- Job: holds a disc magnet in the bottom of an artificial leg's socket cup and strengthens its pull on the steel cap of the wearer's liner.
- Magnet: 25 mm across, 5 mm thick, bonded in.
- Datum is the cup's flat floor. A ring on it, 34.1 mm inside and 2.8 mm high, centres the piece, which is bonded there.
- The liner's cap is a flat steel disc, 34 mm across and 2 mm thick. It must come to rest 8 mm above the floor, on this piece and not on the magnet.
- Pull wanted: 150 N straight up.
- Sweat and damp reach it.
- 1,500 a year.

The pull depends on a closed iron path from the magnet's back round to the cap, so the piece is a pot of soft free-cutting steel. It is turned in bar and nickel-plated against sweat.

It is 34 mm across, to drop into the 34.1 mm ring, and 8 mm high. The magnet's seat is 5.1 mm deep, so its face stays 0.1 mm below the rim and the cap lands on steel.

The bottom 1.1 mm of the seat is 25.1 mm wide and centres the magnet. Above that it opens to 28 mm. This leaves a 1.5 mm gap all round, without which the flux would cross straight into the wall and miss the cap.

150 N takes about 0.25 mWb. The 2.9 mm floor offers π × 25 × 2.9 = 228 mm² at the magnet's edge, so it runs at 1.1 T, well short of saturation.

The model, in CadQuery:

```python
"""Magnet pot."""

import cadquery as cq

POT_D = 34
POT_H = 8
MAGNET_D = 25
MAGNET_H = 5

POT = [
    (0, 0),
    (POT_D / 2 - 0.5, 0),
    (POT_D / 2, 0.5),
    (POT_D / 2, POT_H - 0.5),
    (POT_D / 2 - 0.5, POT_H),
    (MAGNET_D / 2 + 1.5, POT_H),
    (MAGNET_D / 2 + 1.5, POT_H - MAGNET_H + 1),
    (MAGNET_D / 2 + 0.05, POT_H - MAGNET_H + 1),
    (MAGNET_D / 2 + 0.05, POT_H - MAGNET_H - 0.1),
    (0, POT_H - MAGNET_H - 0.1),
]

result = cq.Workplane("XZ").polyline(POT).close().revolve(360, (0, 0), (0, 1))
```
